This sliding member sets the leg length of a wheelchair legrest and carries its footplate.

Datum: the lower end of the leg tube, with this piece pushed fully in.

- Leg tube: 18.6 mm bore. Two opposite side studs, 3.8 mm across, stand 14 mm above the datum and reach to 8 mm from the axis.
- A row of five 6.5 mm holes on the underside, 25 mm apart; the top one is 108 mm above the datum.
- A bought 6 mm snap button on a V-spring, made for 18 mm tube, sits inside this piece and locks into those holes.
- The footplate's axle, an 18 mm tube, is joined crosswise 22.5 mm below the datum.
- The footplate's stop presses on this piece with 1.5 kN, 23 to 36 mm below the axle.
- Load: 500 N along the tube, 90 mm to one side and 37 mm forward.
- Outdoor use, slid often by hand. 20,000 a year.

The foot's load bends this tube with 49 Nm along its whole length, and it must slide in an 18.6 mm bore. S355 tube of 18 mm with a 2.5 mm wall fits with 0.6 mm of play.

A keyway 4 mm wide and 1.4 mm deep is milled in each side for the studs, which have 0.4 mm left below them. The keyways leave 1.1 mm of wall and a section modulus of about 350 mm³, so the stress is about 140 MPa. They start 9 mm above the datum, just below the studs, and run out at the top, so the tube can be slid in.

The tube is 215 mm long. It reaches 37.5 mm below the axle, which gives the footplate's stop its full bearing, and keeps 55 mm in the leg tube when drawn out by 100 mm.

The button's hole is 6.3 mm, on the underside, away from the sides that bend most. The tube is chromed after welding, so it slides cleanly.

The part in OpenSCAD (millimetres):

```openscad
// Inner tube. z = 0 is its lower end, 60 mm below the datum; +z runs up into the leg tube, and +y is the underside.

$fn = 96;

INNER_D = 18;
INNER_WALL = 2.5;
INNER_LENGTH = 215;
BUTTON_Z = 168;
BUTTON_HOLE = 6.3;
// keyways: the studs run in them and keep the button in line with its holes
KEYWAY_FROM = 71;
KEYWAY_W = 4;
KEYWAY_DEPTH = 1.4;

module tube(d, bore, length) {
    linear_extrude(length)
        difference() {
            circle(d = d);
            circle(d = bore);
        }
}

// round at its lower end, open at the top of the tube
module keyway() {
    hull()
        for (z = [KEYWAY_FROM, INNER_LENGTH + KEYWAY_W])
            translate([0, 0, z])
                rotate([0, 90, 0])
                    cylinder(d = KEYWAY_W, h = 2 * KEYWAY_DEPTH, center = true);
}

difference() {
    tube(INNER_D, INNER_D - 2 * INNER_WALL, INNER_LENGTH);

    translate([0, 0, BUTTON_Z])
        rotate([-90, 0, 0])
            cylinder(d = BUTTON_HOLE, h = INNER_D);

    for (side = [-1, 1])
        translate([side * INNER_D / 2, 0, 0])
            keyway();
}
```
